Inside a robot's forearm, a small servo motor hangs in a window 68 mm high and drives a toothed belt that runs lengthwise outside it; a mount has to span the window and let the belt be tensioned by at least 1.5 mm each way. Taking the motor axis as datum, the forearm has M4 threads 15 each way along the belt and 40 each way across it, the motor has a 40 mm square flange, a 30 mm pilot and four M3 screws on a 46 circle, and an air fitting with an M6 thread sits 27 to one side. A cover leaves 92 mm across, the belt pulls with about 40 N, and 200 are needed a year.

Forty newtons ask little of the metal, so a flat plate is enough and the threads set its thickness. At 5 mm it gives the M3 motor screws ten turns and the M6 air fitting five.

The plate is 89 mm across the belt. It rests on about 10 mm of forearm above and below the window and leaves 1.5 mm a side inside the cover. Along the belt it is 48 mm, a little more than the motor.

Four slots take the M4 screws and let plate and motor slide 2 mm each way, so the belt needs no idler. A 30.3 mm hole centres the motor's pilot.

S235 is laser-cut in one pass, slots included, which leaves only five threads to tap. Zinc plating follows.

The model, in build123d:

```python
"""Twist motor plate."""

import math
from typing import NamedTuple
from build123d import *

PITCH = {3: 0.5, 4: 0.7, 5: 0.8, 6: 1, 8: 1.25, 10: 1.5, 12: 1.75, 16: 2, 24: 3}
CLEARANCE = {3: 3.4, 4: 4.5, 5: 5.5, 6: 6.6, 8: 9, 10: 11, 12: 13.5, 16: 18}
COUNTERBORE = {3: 6.5, 4: 8, 5: 10, 6: 11, 8: 15, 10: 18, 12: 20, 16: 32}
FACE_RING_DEPTH = 1.15
DRILL_POINT = 140
WAYS = {"+X": (1, 0, 0), "-X": (-1, 0, 0), "+Y": (0, 1, 0), "-Y": (0, -1, 0), "+Z": (0, 0, 1), "-Z": (0, 0, -1)}


def polar(r, angle):
    return r * math.cos(math.radians(angle)), r * math.sin(math.radians(angle))


def ring(pcd, count, first=0, x=0, y=0):
    return [(x + u, y + v) for u, v in (polar(pcd / 2, first + k * 360 / count) for k in range(count))]


def corners(a, b, x=0, y=0):
    return [(x + i * a / 2, y + j * b / 2) for i, j in ((-1, -1), (1, -1), (1, 1), (-1, 1))]


def on(way, level, points=((0, 0),)):
    """Places on the face that looks that way, z out of the metal; points are given on the two other axes."""
    k = "XYZ".index(way[1])
    return [Plane((*p[:k], level, *p[k:]), (0, 1, 0) if k == 0 else (1, 0, 0), WAYS[way]).location for p in points]


class Holes(NamedTuple):
    places: list
    d: float
    depth: float  # of the full diameter
    drill: float
    drilled: float  # depth of the drill
    kind: str = "plain"
    pitch: float = 0
    sink: tuple = (0, 0)  # counterbore: diameter, depth
    through: bool = True
    point: float = DRILL_POINT

    @property
    def seats(self):
        return [p * Pos(0, 0, -self.sink[1]) for p in self.places]


def clear(places, m, depth, sunk=0):
    return Holes(places, CLEARANCE[m], depth, CLEARANCE[m], depth, sink=(COUNTERBORE[m], sunk))


def tapped(places, m, depth, through=False, pitch=None, drilled=None):
    pitch = pitch or PITCH[m]
    return Holes(places, m, depth, round(m - pitch, 1), drilled or depth + (0 if through else 2 * pitch), "tapped", pitch, through=through)


class Servo(NamedTuple):
    watts: int
    grams: int
    frame: float
    pilot: float
    pcd: float
    m: int
    flange: float
    stator: float
    brake: tuple  # diameter, length
    encoder: tuple
    shaft: tuple
    end_screw: int  # 0: a flat in place of key and end screw

    @property
    def holes(self):
        return clear(on("+Z", self.flange, ring(self.pcd, 4, 45)), self.m, self.flange)

    @property
    def seat(self):
        """The recess of its O-ring, and its pilot's bore."""
        return [(self.pilot + 3.6, FACE_RING_DEPTH), (self.pilot, SERVO_PILOT + 1)]

    @property
    def end_hole(self):
        return tapped(on("-Z", -self.shaft[1]), self.end_screw, 16)

    @property
    def power_socket(self):
        return 0, self.frame / 2 + 2, self.stator + self.brake[1] / 2

    @property
    def encoder_socket(self):
        return 0, self.encoder[0] / 2 + 6, self.stator + self.brake[1] + self.encoder[1] / 2


SERVO_100 = Servo(100, 700, 40, 30, 46, 3, 5, 56, (37, 30), (34, 22), (8, 20), 0)
SERVO_PILOT = 3
MOTOR_PLATE = dict(t=5, width=89, screws=80, slot=4)
OUTLET_HOLE = tapped(on("+Z", MOTOR_PLATE["t"], [(0, 27)]), 6, MOTOR_PLATE["t"], True)  # in the twist motor's plate, for the purge air


def plate_screws(servo, x=0):
    return corners(servo.frame - 10, MOTOR_PLATE["screws"], x)


def plate_holes(servo):
    return tapped(on("+Z", MOTOR_PLATE["t"], ring(servo.pcd, 4, 45)), servo.m, MOTOR_PLATE["t"], True)


def broken(profile):
    """A profile's corners, with the chamfers that a third number above 0 asks for."""
    points = []
    for before, (r, z, *size), after in zip(profile[-1:] + profile[:-1], profile, profile[1:] + profile[:1]):
        if size and size[0] > 0:
            points += [(r + (p[0] - r) * size[0] / math.dist(p[:2], (r, z)), z + (p[1] - z) * size[0] / math.dist(p[:2], (r, z))) for p in (before, after)]
        else:
            points.append((r, z))
    return points


def outline(profile, plane=Plane.XY):
    """A sketch through corners (u, v); a third number is a chamfer there or, below 0, a radius."""
    with BuildSketch(plane, mode=Mode.PRIVATE) as sketch:
        with BuildLine():
            Polyline(*broken(profile), close=True)
        make_face()
        for u, v, *size in profile:
            if size and size[0] < 0:
                fillet(sketch.vertices().sort_by_distance((u, v, 0))[0], -size[0])
    return sketch.sketch


def turned(profile, plane=Plane.XY, mode=Mode.ADD):
    """Revolves a profile (r, z) about the plane's z."""
    revolve(outline(profile, Plane(plane.origin, plane.x_dir, -plane.y_dir)), Axis(plane.origin, plane.z_dir), mode=mode)


def drill(*patterns):
    cutters = []
    for h in patterns:
        point = 0 if h.through else h.drill / 2 / math.tan(math.radians(h.point / 2))
        mouth = [(h.sink[0] / 2, 0), (h.sink[0] / 2, -h.sink[1]), (h.d / 2, -h.sink[1])] if h.sink[1] else [(h.d / 2, 0)]
        core = [(h.drill / 2, -h.depth), (h.drill / 2, -h.drilled)] if h.drilled > h.depth else []
        with BuildPart(mode=Mode.PRIVATE) as cutter:
            turned([(0, 0), *mouth, (h.d / 2, -h.depth), *core, (0, -h.drilled - point)])
        cutters += [place * cutter.part.solid() for place in h.places]
    add(cutters, mode=Mode.SUBTRACT)


def motor_plate(servo, *more_holes):
    """Its slots let the belt be tensioned."""
    with BuildPart() as part:
        with BuildSketch():
            RectangleRounded(servo.frame + 8, MOTOR_PLATE["width"], 3)
            Circle(servo.pilot / 2 + 0.15, mode=Mode.SUBTRACT)
            with Locations(*plate_screws(servo)):
                SlotCenterToCenter(MOTOR_PLATE["slot"], CLEARANCE[4], mode=Mode.SUBTRACT)
        extrude(amount=MOTOR_PLATE["t"])
        drill(plate_holes(servo), *more_holes)
    return part.part


result = motor_plate(SERVO_100, OUTLET_HOLE)
```
